Nine of these tie the two columns of a robot's mast together, and eight of them also carry a tray: 2,700 a year. Datum: midway between the columns, on their rear faces (y = 0), y to the rear.

- The columns are 90 mm wide, centred on x = ±345. Each offers two M8 threads, 14 mm either side of its centre and at one height, tightened from behind.
- Inside each end, a loose plate of 48 × 30 × 6 mm spreads the force of both screw heads; it has to be fixed before assembly.
- Two tray bearers lie on top at x = ±185, and a 36 mm high gusset under each is welded to the rear face.
- On the lower five, side covers lie at y = 40, each on an M5 screw at x = ±381.
- A tray's 300 N acts at y = 100.

It works indoors at −20 to +30 °C. Don't exceed 50 mm in height.

The covers fix the depth at 40 mm, and the gussets need at least 36 mm of height. Square tube of 40 × 40 × 1.5 mm fits both. It's S235, so bearers and gussets weld straight on; sawing and drilling are all it needs. It is 780 mm long, flush with the columns' outer sides.

Strength hardly matters. Each bearer's 150 N acts 160 mm from a column: 24,000 N mm / 2,745 mm³ = 9 MPa. The tray also tips the bar backward, with 15 N m at each end. Over the 17 mm from the screws to where the bar's lower corner starts to round, that pulls 880 N on two screws.

The thin wall would be drawn in round those screws, hence the plates. A 7 mm hole between the 9 mm screw holes lets each be plug-welded from outside. Opposite, 15 mm holes in the rear wall pass the heads and the key.

The covers' screws go into rivet nuts, in 7 mm holes at x = ±381.

The part in OpenSCAD (millimetres):

```openscad
// Crossbar.

$fn = 96;

SIDES = [1, -1];
CLEAR_M8 = 9;  // clearance hole, ISO 273
HEAD_ROOM = 15;  // round the head of an M8 cap screw
COLUMN_X = 345;
COLUMN_W = 90;
BACK_HOLES = [14, -14];  // the columns' M8 threads, one diameter deep in their rear walls, tightened to 9 N m
COVER_SCREW_X = 381;
BAR = 40;
BAR_WALL = 1.5;
BAR_NUT = 7;
PLUG_WELD = 7;
eps = 0.01;

end = COLUMN_X + COLUMN_W / 2;

module window(size, radius) {
    offset(r = radius) offset(delta = -radius) square(size, center = true);
}

// Holes along y through one wall, on both sides of the middle
module holes(start, d, spots) {
    for (s = SIDES, x = spots)
        translate([s * x, start - eps, 0])
            rotate([-90, 0, 0])
                cylinder(d = d, h = BAR_WALL + 2 * eps);
}

module bar() {
    spots = [for (x = BACK_HOLES) COLUMN_X + x];
    difference() {
        translate([-end, BAR / 2, 0])
            rotate([90, 0, 90])
                linear_extrude(2 * end)
                    difference() {
                        window(BAR, 2 * BAR_WALL);
                        window(BAR - 2 * BAR_WALL, BAR_WALL);
                    }
        holes(0, CLEAR_M8, spots);
        holes(0, PLUG_WELD, [COLUMN_X]);
        holes(BAR - BAR_WALL, HEAD_ROOM, spots);  // pass the screws' heads and the driver
        holes(BAR - BAR_WALL, BAR_NUT, [COVER_SCREW_X]);
    }
}

bar();
```
